Design the outboard half of an arm's fold joint. The datum is the face where the two halves meet, on the arm's axis.

- The inboard half has a 49.75 mm flange and a fork with a 16.1 mm gap, which is 13.2 mm deep from the face. A vertical 6 mm pin sits 16.5 mm to one side of the axis, in two lined bushes, 8 mm outside and 6 mm long, which belong in your part.
- The arm folds 115 degrees toward the pin's side and must stop there.
- A locking sleeve with an M52 x 2 thread reaches 23 mm past the face.
- A 40 mm tube begins 29 mm past the face. A clamp ring, bore 44 mm and 12 mm wide, grips your part's outer end. The tube also takes 4 mm side rivets at 57 and 74 mm.
- A bundle of leads about 13 mm thick passes through the middle and bends as the arm folds.

Thrust is 416 N, 545 mm from the face. Outdoor use; 360 a year.

Thread, flange and tube seat must share one axis, so I turn them in one chucking from 7075-T6. The tongue is then milled, and the bushes' seat reamed in a jig.

The tongue is 16 mm thick, 0.1 mm less than the fork. Beside it the metal is cut back 13.2 mm from the joint face, which clears the fork's lugs. The stop at 115 degrees is the edge at the bottom of the fork's gap, which meets the tongue's back.

The tube seat is 40.3 mm in bore, with room for epoxy, and 64 mm deep. Its 1.85 mm wall carries everything where the tube begins: 416 × 0.516 = 215 N m over 2,478 mm³, or 87 MPa. A 2 mm slit, 20 mm long, lets the clamp ring close the mouth on the tube.

The leads pass an 18 mm bore, and the knuckle's edges are rounded to 6 mm so that they don't chafe. They also turn on the bore's mouth in the fold, where a 0.7 mm chamfer would leave two corners to rub on: the mouth is rounded to 0.7 mm instead, which ends 0.3 mm short of the knuckle. Hard anodising protects the working surfaces.

The model, in CadQuery:

```python
"""Outer socket."""

import math
import cadquery as cq

TUBE_D, TUBE_WALL = 40, 2
TUBE_BORE = TUBE_D - 2 * TUBE_WALL
TUBE_SEAT = TUBE_D + 0.3  # bonded sockets, with room for the tube's tolerance and the epoxy
EDGE = 0.5  # lead-in chamfers
RIVET_HOLE = 4.1
SOCKET_D = 44
FLANGE_D = 49.75
FOLD_BORE = 18
FOLD_WEB = 15
FOLD_MOUTH = 0.7  # radius of the bore's mouth, on which the leads turn in the fold
OUTER_END = 93
OUTER_STOP = 29
SLIT_W, SLIT_L = 2, 20
FOLD_ANGLE = 115
PIVOT_Y = 16.5
BUSH_D = 8
KNUCKLE = 6.5
KNUCKLE_ROUND = 6
TONGUE_T = 16
TONGUE_POCKET_Y = 4.5
FOLD_RELIEF = round((FLANGE_D / 2 - PIVOT_Y) * math.tan(math.radians(FOLD_ANGLE / 2)) + 0.05, 2)  # as deep as the fork's gap, whose edge is the folded stop
LOCK_D = 52
LOCK_FROM = 14
SLEEVE_D = 58
SLEEVE_FRONT = 23
OUTER_RIVETS = (57, 74)

# (diameter, station) points
OUTER_OUTSIDE = [(FLANGE_D, -KNUCKLE), (FLANGE_D, LOCK_FROM), (LOCK_D, LOCK_FROM + 1.2), (LOCK_D, SLEEVE_FRONT + 1), (SOCKET_D, SLEEVE_FRONT + 4), (SOCKET_D, OUTER_END - EDGE), (SOCKET_D - 2 * EDGE, OUTER_END)]
# The bore, from its mouth to the end of its knuckle
OUTER_INSIDE = [(TUBE_SEAT + 2 * EDGE, OUTER_END), (TUBE_SEAT, OUTER_END - EDGE), (TUBE_SEAT, OUTER_STOP), (TUBE_BORE, OUTER_STOP), (TUBE_BORE, FOLD_WEB + 7), (FOLD_BORE, FOLD_WEB), (FOLD_BORE, -KNUCKLE)]

socket = (
    cq.Workplane("XY")
    .polyline([(x, d / 2) for d, x in OUTER_OUTSIDE + OUTER_INSIDE])
    .close()
    .revolve(360, (0, 0, 0), (1, 0, 0))
    .faces("<X")
    .edges(cq.selectors.RadiusNthSelector(-1))
    .fillet(KNUCKLE_ROUND)
)

# The face that meets the other socket, with the knuckle's edge rounded
knuckle_y = PIVOT_Y - KNUCKLE
round_y = knuckle_y + KNUCKLE_ROUND
beside = (
    cq.Workplane("XY")
    .moveTo(0, round_y - SLEEVE_D)
    .lineTo(0, knuckle_y)
    .lineTo(KNUCKLE_ROUND - KNUCKLE, knuckle_y)
    .tangentArcPoint((-KNUCKLE, round_y), relative=False)
    .lineTo(-2 * KNUCKLE, round_y)
    .lineTo(-2 * KNUCKLE, round_y - SLEEVE_D)
    .close()
    .extrude(SLEEVE_D / 2, both=True)
)
socket = socket.cut(beside)

# The bore's mouth
mouth = FOLD_BORE / 2 + 0.5
socket = socket.edges(
    cq.selectors.BoxSelector((-0.1, -mouth, -mouth), (0.1, mouth, mouth), boundingbox=True)
).fillet(FOLD_MOUTH)

# What is milled away above and below the knuckle; the tongue is left
room = (
    cq.Workplane("YZ", origin=(-KNUCKLE, 0, 0))
    .pushPoints([(TONGUE_POCKET_Y + 15, side * (TONGUE_T / 2 + 15)) for side in (1, -1)])
    .rect(30, 30)
    .extrude(KNUCKLE + FOLD_RELIEF)
    .edges("|X")
    .fillet(3.5)
)
slit = (
    cq.Workplane("XY", origin=(OUTER_END, 0, -SOCKET_D / 2))
    .slot2D(2 * SLIT_L, SLIT_W)
    .extrude(5)
)
# Rivet holes in both sides
rivets = (
    cq.Workplane("XZ")
    .pushPoints([(x, 0) for x in OUTER_RIVETS])
    .circle(RIVET_HOLE / 2)
    .extrude(SOCKET_D / 2, both=True)
)
bush = (
    cq.Workplane("XY")
    .center(0, PIVOT_Y)
    .circle(BUSH_D / 2)
    .extrude(TONGUE_T / 2 + 1, both=True)
)

result = socket.cut(room).cut(slit).cut(rivets).cut(bush)
```
